A round pod hangs under the robot's lift carriage and hides a small circuit board. You are designing its lid, which also carries the board; the team lowers it 50 mm on its leads to unplug things. Two a year.

Measure from the pod's axis and lower rim. The pod is 82 mm outside and 77 mm inside. Three 10 mm screw bosses end 3 mm above the rim, on a 68 mm circle at 38, 158 and 278 degrees, with pilots for 2.9 mm tapping screws. On the side facing 218 degrees, beyond a line 5.7 mm from the axis, the pod's wall is missing up to 10.3 mm, and the lid must close that gap.

The board is 47 x 56 mm with holes 39 x 48 mm apart, turned 68 degrees. Solder ends stick out below it. Plugs are pushed in by hand.

Board posts, a curved piece of wall and a flat disc in one piece would need a mould or a lot of milling. Sintered nylon gives them directly at two a year.

The disc is 76.4 mm across, 0.3 mm clear of the pod's wall, and 3 mm thick, so it lies against the three bosses. Three 3.4 mm holes take the screws.

On the open side a rim 2.8 mm thick stands 10 mm high and completes the pod's wall, with 0.3 mm left above it and at each end. It is notched with 11 mm circles where it would meet the 10 mm bosses.

Four posts, 6.5 mm thick and 7 mm high, lift the board so that its solder ends clear the disc. Their 2.3 mm pilots run 8.5 mm deep, into the disc, so tapping screws hold when plugs are pushed and pulled.

The part in OpenSCAD (millimetres):

```openscad
// Pod lid.

$fn = 180;

CLEAR_M3 = 3.4;  // ISO 273 medium
TAPPING_PILOT = 2.3;  // for 2.9 mm tapping screws in nylon
POD_D = 82;
POD_WALL = 2.5;
LID_PCD = 68;
HUB_HOLES = [for (x = [-19.5, 19.5], y = [-24, 24]) [x, y]];
ARM_WAY = 218;

LID_T = 3;
LID_STEP = 10;
HUB_LIFT = 7;
POD_PORT_WAY = 338;
HUB_WAY = POD_PORT_WAY + 90;  // the board's supply socket faces an opening in the pod's wall, at 338 degrees
LID_R = POD_D / 2 - POD_WALL - 0.3;
SPLIT = 6;  // from the pod's axis to the ends of the lid's rim
eps = 0.01;

module at_hub_screws() {
    rotate(HUB_WAY)
        for (hole = HUB_HOLES)
            translate(hole) children();
}

module at_lid_holes() {
    for (k = [0:2])
        rotate(POD_PORT_WAY + 60 + 120 * k)
            translate([LID_PCD / 2, 0]) children();
}

// The lid's side of the pod, out to the outside of its wall.
module lid_side() {
    rotate(ARM_WAY)
        intersection() {
            circle(d = POD_D);
            translate([SPLIT, -POD_D]) square([POD_D, 2 * POD_D]);
        }
}

// The part of the pod's wall that belongs to its lid.
module lid_rim() {
    difference() {
        lid_side();
        circle(LID_R);
        at_lid_holes() circle(d = 11);
    }
}

difference() {
    union() {
        linear_extrude(LID_T) {
            circle(LID_R);
            lid_side();
        }
        linear_extrude(LID_STEP) lid_rim();

        // Hub bosses, sunk into the plate
        translate([0, 0, LID_T - 1])
            at_hub_screws() cylinder(d = 6.5, h = HUB_LIFT + 1);
    }

    translate([0, 0, LID_T - 1.5])
        at_hub_screws() cylinder(d = TAPPING_PILOT, h = HUB_LIFT + 1.5 + eps);

    translate([0, 0, -eps])
        at_lid_holes() cylinder(d = CLEAR_M3, h = LID_T + 2 * eps);
}
```
